A sprung drive unit slides up and down on two upright guides; this is one of them. Heights are from the floor, in mm.

The lower end sits in a foot plate that spans 42 to 52 and has a 16 mm hole; the plate is bolted up from below, bringing the guide with it. The upper end is steadied by a 20.2 mm hole in a rail from 291 to 303. A cover lies on the rail.

Two ball bushes for 20 mm shafts run on it, with centres at 93 and 171, ±15 of travel. In a sideways skid the lower one presses with 1.5 kN, and the upper one with 0.8 kN the other way. The guide must not lift out of its foot. Factory dust, 160 a year.

Ball bushes need a hard, ground surface, so I start from 20 mm hardened shafting and machine only its ends.

At the bottom a spigot of 15.96 mm enters the foot's hole, and the shoulder above it rests on the plate at 52. The spigot is 9 mm long in a 10 mm plate. A washer and screw in the M8 thread, 20 mm deep, therefore clamp the plate against the shoulder and do not bottom on the spigot.

The top runs plain into the rail's hole and ends at 301, 2 mm below the cover. A 1 mm chamfer finds the hole when the shaft is pushed up blind.

With the unit at the top of its travel, the lower bush is 61 mm above the middle of the foot, where the reaction is 0.79 kN. That gives 48 Nm and about 60 MPa in the 20 mm section, low for this steel.

The part in CadQuery (millimetres):

```python
"""Guide shaft."""

from math import radians, tan
import cadquery as cq

CORE = {3: 2.5, 4: 3.3, 5: 4.2, 6: 5, 8: 6.8, 10: 8.5}  # tap drills
PITCH = {3: 0.5, 4: 0.7, 5: 0.8, 6: 1, 8: 1.25, 10: 1.5}
BASE_Z = 52
SHAFT_D = 20
SHAFT_OUT = [(7.5, 43), (7.98, 43.5), (7.98, BASE_Z), (SHAFT_D / 2, BASE_Z), (SHAFT_D / 2, 300), (9, 301)]


def turn(profile):
    return cq.Workplane("XZ").polyline(profile).close().revolve(360, (0, 0), (0, 1))


def drill_depth(m, depth):
    return depth + 3 * PITCH[m]


def tapped(z, m, depth):
    """A blind hole up from z that ends in the drill's point; depth of it is tapped to size m."""
    r, full = CORE[m] / 2, drill_depth(m, depth)
    mouth = [(m / 2, 0), (m / 2, depth), (r, depth)]
    hole = turn([(0, 0), *mouth, (r, full), (0, full + r * tan(radians(31)))])
    return hole.translate((0, 0, z))


SHAFT_THREAD = 20


def make_guide_shaft():
    shaft = turn([(0, SHAFT_OUT[0][1]), *SHAFT_OUT, (0, SHAFT_OUT[-1][1])])
    return shaft.cut(tapped(SHAFT_OUT[0][1], 8, SHAFT_THREAD))


result = make_guide_shaft()
```
